Design the steel of a slicing knife for roasts and large loaves, blade and handle core in one. The cook must be able to cut down to the board right up to the handle.

Datum: the back corner of the handle's front; x toward the edge, y toward the butt.
- Two solid scales cover the handle part and finish flush with it. Their flat faces are 138 mm long. The front slants at 18 degrees to a finger guard at x = 30, y = 10. The width is 25.5 mm from y = 46 and 26 mm at the butt.
- Rivets with 4 mm shanks pass through at x = 12.75, y = 29 and 121. At the front one the scales fill 13.5 mm of the grip, and the total must exceed the 15 mm socket by 0.3 mm or more.
- Scale pegs, 3.8 mm across, enter at x = 12.75, y = 45 and 105, with 0.1 mm of play or more all round.
- The knife may be put in either of two slots, 34 mm wide and 3 mm across. The shallower one is 208 mm deep.
- Load: 100 N at mid-blade. Washed by hand; food contact.
- 60,000 a year.

To reach the board at the heel, the edge must pass the guard at x = 30. The blank is 32 mm deep, and grinding takes 0.3 mm, so the edge stands nearly 2 mm past the guard and is sharp right to the heel. The 203 mm length stays off the bottom of the shallower slot.

The steel is 420 stainless, which hardens and resists wash water. It is 2 mm thick: the front rivet's grip becomes 15.5 mm, while 1.5 mm sheet would leave no margin over the socket. At the front rivet hole, 100 N x 130.5 mm on a section modulus of about 231 mm³ gives 57 MPa, which is little for hardened steel.

Blade and tang are blanked in one, with four 4.1 mm holes for rivets and pegs. After hardening, both sides are ground at 4 degrees and honed at 18 degrees a side. The edge curves up over the last 130 mm and the spine drops 5 mm over the last 70, which makes a slim point. The heel corner is not rounded: the ground edge ends at y = 1.5, where the outline turns back toward the guard by only 12 degrees.

CAD program (FreeCAD, mm):

```python
"""Slicer blade."""

from math import asin, degrees, radians, tan

import FreeCAD as App
import Part
from FreeCAD import Vector

SLOPE = 18

# handle
handle_length = 138
widths = (34, 27, 25.5, 25.5, 25.5, 25.5, 26)
front_t, butt_t = 17.5, 21.5
steel = 2
rivets = (29, 121)
OVAL = (0.02, 0.25, 0.75, 0.98)  # control points of a scale's section, as shares of its width
BUTT_R = 1
HOLE_D = 4.1
PEG_PITCH = 60

# blade
length, height = 203, 32
point = Vector(5, -length, 0)
belly, drop = 130, 70
RUN_OUT, EDGE_STOCK = 3, 0.3
EDGE_W, EDGE_ANGLE, TAPER = 0.8, 18, 8  # the honed bevel of one side, and the whole wedge behind it


def crown(y):
    """A scale's thickness at y."""
    return (front_t + (butt_t - front_t) * y / handle_length - steel) / 2


def half_oval():
    """The form of a scale."""
    sections = []
    for i, width in enumerate(widths):
        y = (handle_length + 2) * i / (len(widths) - 1) - 1  # 1 past each end
        control_z = crown(y) * 16 / 15  # the curve rises to 15/16 of its control points
        start, end = Vector(0, y, 0), Vector(width, y, 0)
        arch = Part.BezierCurve()
        arch.setPoles([start, *[Vector(share * width, y, control_z) for share in OVAL], end])
        sections.append(Part.Wire([arch.toShape(), Part.makeLine(end, start)]))
    return Part.makeLoft(sections, True, False, False, 8)


def full_tang():
    """The steel between the scales, with their outline."""
    flat = min(half_oval().Faces, key=lambda f: f.CenterOfMass.z)
    side = max(flat.Edges, key=lambda e: e.CenterOfMass.x)
    front, back = sorted((v.Point for v in side.Vertexes), key=lambda p: p.y)
    rest = Part.makePolygon([back, Vector(0, back.y, 0), Vector(0, front.y, 0), front])
    outline = Part.Face(Part.Wire([side, *rest.Edges]))
    prism = outline.translated(Vector(0, 0, -steel)).extrude(Vector(0, 0, 2 * steel))

    # sloped at the nose, square at the butt
    reach = 50
    rise = reach * tan(radians(SLOPE))
    corners = [(-reach, -rise), (reach, rise), (reach, handle_length), (-reach, handle_length)]
    slab = Part.Face(
        Part.makePolygon([Vector(x, y, -steel / 2) for x, y in corners + corners[:1]])
    ).extrude(Vector(0, 0, steel))
    tang = prism.common(slab)

    butt_corners = [
        e
        for e in tang.Edges
        if e.BoundBox.YMin > handle_length - 0.1 and e.BoundBox.ZLength > steel / 2
    ]
    return tang.makeFillet(BUTT_R, butt_corners)


def tangent_arc(start, end):
    """An arc that leaves start along y and runs to end."""
    chord = end - start
    radius = chord.dot(chord) / (2 * chord.x)  # negative if the centre is on the -x side
    center = start + Vector(radius, 0, 0)
    out = (start + end) / 2 - center
    return Part.Arc(start, center + out * (abs(radius) / out.Length), end).toShape()


def blank(belly_edge):
    """Blade and full tang before the edge is ground."""
    tang = full_tang()
    corner = max((v.Point for v in tang.Vertexes), key=lambda p: p.x)  # the tip of the finger guard

    rivet_x = widths[2] / 2
    pegs = [(sum(rivets) + way * PEG_PITCH) / 2 for way in (-1, 1)]
    holes = [
        Part.makeCylinder(HOLE_D / 2, 2 * steel, Vector(rivet_x, y, -steel))
        for y in (*rivets, *pegs)
    ]

    spine_end = Vector(0, drop - length, 0)
    heel = Part.makePolygon(
        [
            Vector(height, belly - length, 0),
            Vector(height, 0, 0),
            Vector(corner.x, corner.y, 0),
            Vector(rivet_x, rivets[0], 0),  # well into the tang
            Vector(0, 0, 0),
        ]
    )
    outline = Part.Wire(
        [
            Part.makeLine(Vector(0, 0, 0), spine_end),
            tangent_arc(spine_end, point),
            belly_edge,
            *heel.Edges,
        ]
    )
    blade = Part.Face(outline).translated(Vector(0, 0, -steel / 2)).extrude(Vector(0, 0, steel))
    return blade.fuse(tang).removeSplitter().cut(holes)


# plain blades are ground from both sides
shoulder = EDGE_W * tan(radians(EDGE_ANGLE))
clear = steel / 2 + 0.1
flank = [
    (-EDGE_W, shoulder),
    (-EDGE_W - (clear - shoulder) / tan(radians(TAPER / 2)), clear),
    (steel, clear),
]
under = [(x, -z) for x, z in flank[::-1]] + [(0, 0)]
profile = flank + under
belly_start = Vector(height, belly - length, 0)
belly_edge = tangent_arc(belly_start, point)
section = Part.Face(
    Part.makePolygon(
        [Vector(height - EDGE_STOCK + x, belly_start.y, z) for x, z in profile + profile[:1]]
    )
)

# The blade is deeper than its guard, so it is sharp to the heel.
straight_grind = section.extrude(Vector(0, RUN_OUT - belly_start.y, 0))
# on past the point
circle = belly_edge.Curve
turn = degrees(asin(belly / circle.Radius) + RUN_OUT / circle.Radius)
belly_grind = section.revolve(circle.Center, Vector(0, 0, -1), turn)

result = blank(belly_edge).cut([straight_grind, belly_grind]).removeSplitter()
Part.show(result)
```
